This jaw slides in a chuck body and carries a top jaw. In mm, jaw open, from spindle axis (r) and body face.
- Guideway: neck 35, its rear edges chamfered 2 to clear the roots of the jaw's ribs; foot slot 60 wide, 20 to 36 behind the face, R2 roots; floor only beyond r 67, with a round-ended notch 22 wide, 9 deep, to r 85.
- Drive: a plunger moves 16 rearward to pull the jaw 3.7 inward, and pushes it back. Groove floor at r 35, 32 behind the face, leaning outward 13° rearward; 12 deep, 32.5 wide; lips 20 apart, 23 long, flat for 5.75 a side, to r 67.
- Top jaw: 1.5 x 60° teeth, pitch line 2 ahead of the face; 14 key.
- T-nut: head 19 x 7.5 x 46, shoulders 8 behind the face, pulled with 83 kN.
- Cover: underside 9 behind, to r 35.5; sleeve r 27.9.
- Grip 28.6 kN, 21 ahead; drive 37 kN.
- Greased from the rim; chips. Room: r 106, 80 behind. 7,200 a year.

The drive must pull and push, so the jaw ends in a T-shaped wedge: 32 mm wide, 11.96 mm thick, on a 16 mm web. When open, 15 mm of it bears on the lips: 37,000 / (2 × 5.75 × 15) ≈ 215 MPa. Case-hardened 20MnCr5, ground, suits that pressure and sliding.

Grip in front and drive behind tilt the jaw, so the foot is 72 mm long and 56 mm wide. Pockets for the plunger's lips leave ribs 11.3 mm thick. Roots are round: R2.5 at the ribs, R2 at the hook, and R16 where the web sweeps into the sole.

The T-slot is 22 x 8 mm and blind at its inner end, which stays under the cover and keeps chips in the slot from passing on to the chuck's centre. A step 9.3 mm behind the face clears the cover.

A sunk M6 nipple thread feeds drilled passages to the sole, the rib fronts and both sides of the wedge. The blank is forged near its stepped shape, then milled.

The part in CadQuery (millimetres):

```python
"""Master jaw."""

from math import cos, radians, sin, tan
import cadquery as cq

WEDGE_ANGLE = 13
SLOPE = tan(radians(WEDGE_ANGLE))
PLAY, EDGE, JAW_EDGE = 0.04, 0.5, 1  # ground sliding fits; broken edges; the jaws' corners and key slots
RUNOUT_DEPTH = 0.5
TAP_DRILL = {5: 4.2, 6: 5, 8: 6.8, 10: 8.5, 12: 10.2}
BODY_D = 210
BORE_Z = -32
GUIDE_W = 35
GUIDE_LIP_Z = -20
GUIDE_FLOOR_Z = -36
TOOTH_PITCH, TOOTH_ANGLE, TOOTH_CREST, PITCH_LINE_Z = 1.5, 60, 0.4, 2
TOOTH_ROOT = TOOTH_PITCH / 4 / tan(radians(TOOTH_ANGLE / 2))  # sharp, from a pointed cutter
KEY_W = 14
JAW_OUT, TEETH_IN, FOOT_W, FOOT_BEVEL, RIB_R = 104, 42.5, 56, 2.5, 2.5
SOLE_Z, RIB_Z, CREST_Z = GUIDE_FLOOR_Z + PLAY / 2, GUIDE_LIP_Z - PLAY / 2, PITCH_LINE_Z + TOOTH_CREST
NECK_W = GUIDE_W - 0.05  # keeps its play when the mounting bolts draw the guideway in
RIB_Y = NECK_W / 2 - RUNOUT_DEPTH + RIB_R  # where the rib's flat begins
JAW_IN, STEP_Z, TSLOT_X = 32, -9.3, 44.5  # the inner end shuts the T-slot, and always lies under the cover
TSLOT_W, TSLOT_LIP_Z, TSLOT_FLOOR_Z = 22, -8, -16
TSLOT_R, STEP_R = 1.5, 4  # roots of the T-slot, and of the step where its lips end
WEDGE_X, WEDGE_W, WEDGE_T, WEDGE_END_Z, LEAD_IN = 35, 32, 12, -69, 1.5
WEB_W, WEB_OUT, WEB_R, HOOK_R = 16, 64, 16, 2
POCKET_Z, POCKET_R, RELIEF_R, RELIEF_X, HOOK_Z = BORE_Z + 0.7, 16, 4, 42, -40  # room for the plunger's lips
NIPPLE_M, NIPPLE_Z, NIPPLE_CBORE, NIPPLE_SINK, NIPPLE_TAP = 6, -26, 15.5, 11, 8  # with room for a grease gun
SOLE_GROOVE_Y, GROOVE_DEPTH = 14, 1
GREASE_D, GREASE_DEPTH, GREASE_SLOT_W, GREASE_SLOT_DEPTH, GREASE_CSK = 3, 45, 2.5, 2, 4
GREASE_X, GREASE_Y, GREASE_IN, GREASE_OUT, SOLE_GROOVE_IN = 80, 22, 40, 96, 85
OUTLET_Y, OUTLET_Z, FEED_ANGLE = 13, -51.5, 45  # the plunger covers the wedge's outlets over the whole stroke
FEED_L = (NIPPLE_Z - OUTLET_Z) / sin(radians(FEED_ANGLE))
PLUG_M = 5
PLUG_TAP = 5.2
MARK_X = JAW_OUT - 7.5 * TOOTH_PITCH
MARK_DEPTH = 0.5


def wedge_x(z, over_floor):
    """Where a face that lies so far over the floor of the wedge groove crosses the level z."""
    return WEDGE_X + (BORE_Z - z) * SLOPE + over_floor / cos(radians(WEDGE_ANGLE))


def both_sides(*half):
    """An outline that is symmetric about X."""
    return [*half, *[(x, -y) for x, y in reversed(half)]]


def serration(first, length, level):
    """The tooth spaces of a jaw, from x = first inward; they open toward +Z."""
    half = (TOOTH_ROOT + TOOTH_CREST) * tan(radians(TOOTH_ANGLE / 2))
    outline = []
    for i in range(int(length / TOOTH_PITCH) + 1):
        x = first - i * TOOTH_PITCH
        outline += [(x + half, level + TOOTH_CREST), (x, level - TOOTH_ROOT), (x - half, level + TOOTH_CREST)]
    outline += [(outline[-1][0], level + TOOTH_PITCH), (outline[0][0], level + TOOTH_PITCH)]
    return cq.Workplane("XZ").polyline(outline).close().extrude(GUIDE_W, both=True)


def foot_outline():
    """The ends of the master jaw's ribs follow the body's rim."""
    corner = JAW_OUT - FOOT_BEVEL
    return both_sides((JAW_OUT, GUIDE_W / 2), (corner, FOOT_W / 2 - JAW_EDGE), (corner - JAW_EDGE, FOOT_W / 2),
                      (JAW_IN, FOOT_W / 2))


def neck_outline():
    side = NECK_W / 2
    return both_sides((JAW_OUT, side - JAW_EDGE), (JAW_OUT - JAW_EDGE, side), (JAW_IN, side))


def hook_line():
    """The wedge's pulling face from its relief to its lead-in, which is drawn on past the end."""
    over, past = WEDGE_T - PLAY / 2, 2 * HOOK_R
    return [(wedge_x(z, h), z) for z, h in ((HOOK_Z, over), (WEDGE_END_Z + LEAD_IN, over),
                                            (WEDGE_END_Z - past, over - LEAD_IN - past))]


def pocket_x(z):
    """Where the pocket's curved end crosses the level z."""
    return WEB_OUT + (POCKET_R ** 2 - (z - POCKET_Z + POCKET_R) ** 2) ** 0.5


def lip_pockets():
    """The room for the plunger's lips on both sides of the web, rounded at every root."""
    hook, run_out = hook_line(), (pocket_x(SOLE_Z), SOLE_Z)
    middle_z = (SOLE_Z + POCKET_Z) / 2
    pocket = (
        cq.Workplane("XZ", origin=(0, -WEB_W / 2, 0))
        .polyline([(WEB_OUT, POCKET_Z), (RELIEF_X, POCKET_Z), *hook, (JAW_OUT, hook[-1][1]), (JAW_OUT, SOLE_Z), run_out])
        .threePointArc((pocket_x(middle_z), middle_z), (WEB_OUT, POCKET_Z))
        .close()
        .extrude(FOOT_W / 2)
        .edges("|Y and <X").fillet(RELIEF_R)
    )
    middle_y = -WEB_W / 2 - FOOT_W / 4
    for x, z in (*hook[:2], run_out):
        pocket = pocket.edges(cq.selectors.NearestToPointSelector((x, middle_y, z))).fillet(EDGE)
    return pocket.faces(">Y").edges().fillet(HOOK_R).mirror("XZ", union=True)


def t_slot():
    """The room for the T-nut's head, rounded at every root."""
    return (
        cq.Workplane("XY", origin=(JAW_OUT, 0, TSLOT_FLOOR_Z))
        .slot2D(2 * (JAW_OUT - TSLOT_X) + TSLOT_W, TSLOT_W)
        .extrude(TSLOT_LIP_Z - TSLOT_FLOOR_Z)
        .faces("|Z").edges().fillet(TSLOT_R)
    )


def v_groove(length, depth):
    """Along X, with round ends."""
    end = (
        cq.Workplane("XZ")
        .polyline([(0, -depth), (depth, 0), (0, depth)]).close()
        .revolve(360, (0, 0), (0, 1))
    )
    return (
        cq.Workplane("YZ").polygon(4, 2 * depth).extrude(length / 2, both=True)
        .union(end.translate((-length / 2, 0, 0)))
        .union(end.translate((length / 2, 0, 0)))
    )


jaw = (
    cq.Workplane("XY", origin=(0, 0, SOLE_Z))
    .polyline(foot_outline()).close().extrude(RIB_Z + RIB_R - SOLE_Z)
    .polyline(neck_outline()).close().extrude(CREST_Z - SOLE_Z)
)

# fronts of the ribs with their round roots, and key slot
rib_fronts = (
    cq.Workplane("YZ")
    .pushPoints([(-FOOT_W / 2, RIB_Z + RIB_R), (FOOT_W / 2, RIB_Z + RIB_R)])
    .slot2D(FOOT_W - 2 * RIB_Y + 2 * RIB_R, 2 * RIB_R)
    .extrude(JAW_OUT)
)
key_slot = (
    cq.Workplane("YZ")
    .polyline([(-KEY_W / 2, TSLOT_LIP_Z), (KEY_W / 2, TSLOT_LIP_Z),
               (KEY_W / 2, CREST_Z - JAW_EDGE), (KEY_W / 2 + JAW_EDGE, CREST_Z),
               (-KEY_W / 2 - JAW_EDGE, CREST_Z), (-KEY_W / 2, CREST_Z - JAW_EDGE)])
    .close()
    .extrude(JAW_OUT)
)
jaw = jaw.cut(rib_fronts).cut(key_slot)

# step for the cover, and blind T-slot
step = (
    cq.Workplane("XZ", origin=(0, 0, STEP_Z))
    .rect(TEETH_IN, TEETH_IN, centered=False)
    .extrude(FOOT_W, both=True)
    .edges("|Y").fillet(STEP_R)
)
jaw = jaw.cut(step).cut(t_slot())

# wedge, projecting rearward; its web sweeps into the sole
wedge = (
    cq.Workplane("XZ")
    .moveTo(JAW_IN, WEDGE_END_Z)
    .lineTo(WEB_OUT, WEDGE_END_Z)
    .lineTo(WEB_OUT, SOLE_Z - WEB_R)
    .tangentArcPoint((WEB_OUT + WEB_R, SOLE_Z), relative=False)
    .lineTo(WEB_OUT + WEB_R, POCKET_Z)
    .lineTo(JAW_IN, POCKET_Z)
    .close()
    .extrude(WEDGE_W / 2, both=True)
)
beside_wedge = (
    cq.Workplane("XY", origin=(0, 0, POCKET_Z))
    .pushPoints(both_sides((0, WEDGE_W)))
    .rect(2 * WEB_OUT, WEDGE_W)
    .extrude(WEDGE_END_Z - POCKET_Z)
)
under_wedge = (
    cq.Workplane("XZ")
    .polyline([(0, 0), (wedge_x(0, PLAY / 2), 0),
               (wedge_x(2 * WEDGE_END_Z, PLAY / 2), 2 * WEDGE_END_Z), (0, 2 * WEDGE_END_Z)])
    .close()
    .extrude(FOOT_W, both=True)
)
jaw = jaw.union(wedge).cut(lip_pockets()).cut(beside_wedge).cut(under_wedge)
jaw = jaw.faces("<Z").edges().sort(lambda e: e.Center().x)[:3].chamfer(LEAD_IN)

# two grooves part the sole's pads; the others spread grease over the pads and the ribs
for inner, outer, y, z in ((SOLE_GROOVE_IN, BODY_D / 2, SOLE_GROOVE_Y, SOLE_Z),
                           (GREASE_X, GREASE_OUT, GREASE_Y, SOLE_Z), (GREASE_IN, GREASE_X, GREASE_Y, RIB_Z)):
    groove = v_groove(outer - inner, GROOVE_DEPTH)
    for side in (-y, y):
        jaw = jaw.cut(groove.translate(((inner + outer) / 2, side, z)))

# grease goes from the nipple through a plugged cross hole to the sole's pads and the fronts of the ribs
nipple = cq.Workplane("YZ", origin=(JAW_OUT, 0, NIPPLE_Z))
jaw = jaw.copyWorkplane(nipple).cboreHole(NIPPLE_M, NIPPLE_CBORE, NIPPLE_SINK, NIPPLE_SINK + NIPPLE_TAP)
jaw = jaw.copyWorkplane(nipple).hole(TAP_DRILL[NIPPLE_M], GREASE_DEPTH)
jaw = (
    jaw.copyWorkplane(cq.Workplane("ZX", origin=(GREASE_X, FOOT_W / 2, NIPPLE_Z)))
    .cboreHole(TAP_DRILL[PLUG_M], PLUG_M, PLUG_TAP, FOOT_W / 2 + GREASE_Y)
)
jaw = (
    jaw.copyWorkplane(cq.Workplane("XY", origin=(0, 0, RIB_Z)))
    .pushPoints([(GREASE_X, -GREASE_Y), (GREASE_X, GREASE_Y)])
    .cskHole(GREASE_D, GREASE_CSK, 90)
)

# and down the web to a closed slot in the wedge's inner face, and from its ends out on both pulling faces
feed_x = wedge_x(OUTLET_Z, 0)
feed = cq.Plane(origin=(feed_x, 0, OUTLET_Z), xDir=(0, 1, 0),
                normal=(-cos(radians(FEED_ANGLE)), 0, -sin(radians(FEED_ANGLE))))
jaw = jaw.copyWorkplane(cq.Workplane(feed).workplane(offset=GREASE_D)).hole(GREASE_D, GREASE_D + FEED_L)
jaw = (
    jaw.copyWorkplane(cq.Workplane("YZ", origin=(feed_x + GREASE_SLOT_DEPTH, 0, OUTLET_Z)))
    .slot2D(2 * OUTLET_Y + GREASE_SLOT_W, GREASE_SLOT_W)
    .cutBlind(-2 * GREASE_SLOT_DEPTH)
)
jaw = (
    jaw.copyWorkplane(cq.Workplane("YZ", origin=(WEB_OUT, 0, OUTLET_Z)))
    .pushPoints([(-OUTLET_Y, 0), (OUTLET_Y, 0)])
    .hole(GREASE_SLOT_W)
)

# stroke mark
mark = cq.Workplane("XY", origin=(MARK_X, -NECK_W / 2, 0)).polygon(4, 2 * MARK_DEPTH).extrude(CREST_Z)
jaw = jaw.cut(mark).cut(serration(JAW_OUT, JAW_OUT - TEETH_IN, PITCH_LINE_Z))

result = jaw
```
